- Carries a 130 mm propeller and its gear on a toy drone.
- Datum: underside of the gear, z up along the axis.
- Gear: plastic, 2.01 mm bore, hub from z 0 to 3.25, pressed on from above.
- Two brass bushes, 2.0 mm bore: z 3.45 to 4.95 and z 17.3 to 18.8. The shaft enters them from below with the gear already on.
- Collar for the propeller: plastic, 1.81 mm bore, pressed on from above; its underside must stop at z 19.0 and its bore narrows at z 25.5 to a 1.1 mm hole for the propeller's screw.
- Clear space under the gear: 1.5 mm.
- Up to 6,000 rpm, 5.5 mN·m and 0.44 N of upward pull. Greased bushes; blade strikes are common.
- 800,000 a year.

Each part has to pass over the section above its own seat, so the shaft steps down upward: 2.1 mm in the gear, 1.96 mm in the bushes, 1.9 mm in the collar. The gear's bore slides freely over the journal, and the journal has 0.04 mm of play in the bushes.

A 3 mm head, 0.6 mm thick, sits under the gear. The propeller's pull goes from the head through the gear's hub into the lower bush, so the gear's press fit does not carry it; only the collar's does. The head fits the 1.5 mm space.

The head and steps suit cold heading from wire, which wastes almost nothing at 800,000 a year. Stainless 420 can be hardened afterwards, and the journal is then ground. The two end seats are knurled and bite into the plastic, by 0.09 mm on the diameter, to carry the torque. The tip lies at z 25.5, where the collar bottoms at its right height.

The part in FreeCAD (millimetres):

```python
"""Rotor shaft. Knurled for the gear and for the collar, ground between.

The solid has z 0 at the gear's underside; GEAR_HUB_Z, COLLAR_Z and SHAFT_TOP are heights from a level 7 mm above it."""

import FreeCAD as App
import Part
from FreeCAD import Vector

GEAR_HUB_Z = (-7, -3.75)
SHAFT_D, JOURNAL, SHAFT_END = 2.1, 1.96, 1.9  # each step passes through what sits on the one before
SHAFT_TOP = 18.5
SHAFT_HEAD = (3, 0.6)
SHAFT_POINT = (0.2, 0.3)
COLLAR_Z = 12
SHAFT_L, SHAFT_JOURNAL = SHAFT_TOP - GEAR_HUB_Z[0], (GEAR_HUB_Z[1] - GEAR_HUB_Z[0], COLLAR_Z - GEAR_HUB_Z[0])  # from under its head

(rim, head), (low, high), (point_r, point_l) = (SHAFT_HEAD[0] / 2, SHAFT_HEAD[1]), SHAFT_JOURNAL, SHAFT_POINT
r, journal, end = SHAFT_D / 2, JOURNAL / 2, SHAFT_END / 2
points = [(0, -head), (rim - point_r, -head), (rim, point_r - head), (rim, 0), (r, 0), (r, low), (journal, low), (journal, high - 0.1),
          (end, high), (end, SHAFT_L - point_l), (end - point_r, SHAFT_L), (0, SHAFT_L)]
profile = Part.makePolygon([Vector(x, 0, z) for x, z in points + points[:1]])
shaft = Part.Face(profile).revolve(Vector(0, 0, 0), Vector(0, 0, 1), 360)

result = shaft
Part.show(result)
```
